- Needed: 900 a year, three in each pod hoist.
- It turns one flat hoist belt, 12 wide and 0.6 thick, from the reel down to the gripper, through 90 to 162°.
- It runs on one ball bearing 6200 (10 × 30 × 9) on a fixed axle. Datum: the bearing's centre, which is also the belt's middle.
- Tubes 13 across, on both sides of the bearing's inner ring, keep it in its place along the axle, with 1 of end play in all.
- The falling belt passes a slot that lies 15 to 23 from the axle's centre.
- A fixed keeper, 11 wide, reaches down to 20.4 above the axle's centre. With the idler it must trap a slack belt.
- Room: 32 above the axle, 22.5 to one side.
- Load: a snagged pod pulls 420 N in the belt, so up to 830 N on the idler.
- Cleanroom air.

A small pulley with a bearing inside is a turned part, and 6061-T6 keeps it light.

The running face is 36 mm across. The belt's middle then hangs 18.3 mm from the axle, inside the slot. Flanges stand 13 mm apart and leave the belt 0.5 mm a side. At 42 mm across they overlap the keeper's tip by 0.6 mm, so a slack belt can't climb out.

The load stands still while the outer ring turns, so that ring would creep in a loose seat. The bore is 29.98 mm for a press fit. The bearing goes in from one side against a 28 mm lip, and a circlip in a 31.4 mm groove holds it. That groove leaves 2.3 mm of wall under the running face, its thinnest place. The open 28 mm mouth clears the tube.

The part in build123d (millimetres):

```python
"""Belt idler."""

from build123d import *

def both(half, middle=0):
    return (middle - half, middle + half)


BEARING = {"626": (6, 19, 6), "F688": (8, 16, 5), "6001": (12, 28, 8), "6002": (15, 32, 9), "6004": (20, 42, 12), "6200": (10, 30, 9)}
CIRCLIP = {28: (29.4, 1.3, 1.2), 30: (31.4, 1.3, 1.2), 42: (44.5, 1.85, 1.75)}  # DIN 472 by bore: groove, its width, ring's thickness
SEAT_PRESS = 0.02
MINIATURE_PRESS = 0.005  # a pressed ring of a bearing under 10 bore
BELT_W = 12
IDLER_D = 36
CUT = Mode.SUBTRACT


def outline(points):
    """A sketch through corners (x, y) or (x, y, radius)."""
    with BuildSketch() as sketch:
        Polygon(*[p[:2] for p in points], align=None)
        for x, y, *radius in points:
            if radius:
                fillet(sketch.vertices().sort_by_distance((x, y, 0))[0], radius[0])
    return sketch.sketch


def turned(profile, mode=Mode.ADD):
    """Revolves corners (radius, z) about z."""
    revolve(Plane.XZ * outline(profile), Axis.Z, mode=mode)


def stepped(start, *steps, lead=0.4):
    """A shaft along z from start, in steps (diameter, up to z), with a lead-in at both ends."""
    profile, z = [], start
    for diameter, end in steps:
        profile += [(diameter / 2, z), (diameter / 2, end)]
        z = end
    first, last = profile[0][0], profile[-1][0]
    turned([(0, start), (first - lead, start), (first, start + lead), *profile[1:-1], (last, z - lead), (last - lead, z), (0, z)])


def bored(start, *steps, lead=0.3):
    """A bore through, along z from start, in steps (diameter, up to z), with a lead-in at both mouths."""
    profile, z = [], start
    for diameter, end in steps:
        profile += [(diameter / 2, z), (diameter / 2, end)]
        z = end
    first, last = profile[0][0], profile[-1][0]
    turned([(0, start), (first + lead, start), (first, start + lead), *profile[1:-1], (last, z - lead), (last + lead, z), (0, z)], CUT)


def bearing_seat(number):
    bore, outside, _ = BEARING[number]
    return outside - (SEAT_PRESS if bore >= 10 else MINIATURE_PRESS)


def roller_bore(back, front):
    """The bearing goes in from the back, up to a lip; a circlip follows it."""
    (_, outside, width), seat = BEARING["6200"], bearing_seat("6200")
    groove, wide, _ = CIRCLIP[outside]
    bored(back, (seat, -width / 2 - wide), (groove, -width / 2), (seat, width / 2), (outside - 2, front))


inner = BELT_W / 2 + 0.5
with BuildPart() as part:
    stepped(-inner - 1.5, (IDLER_D + 6, -inner), (IDLER_D, inner), (IDLER_D + 6, inner + 1.5))
    roller_bore(*both(inner + 1.5))

result = part.part
```
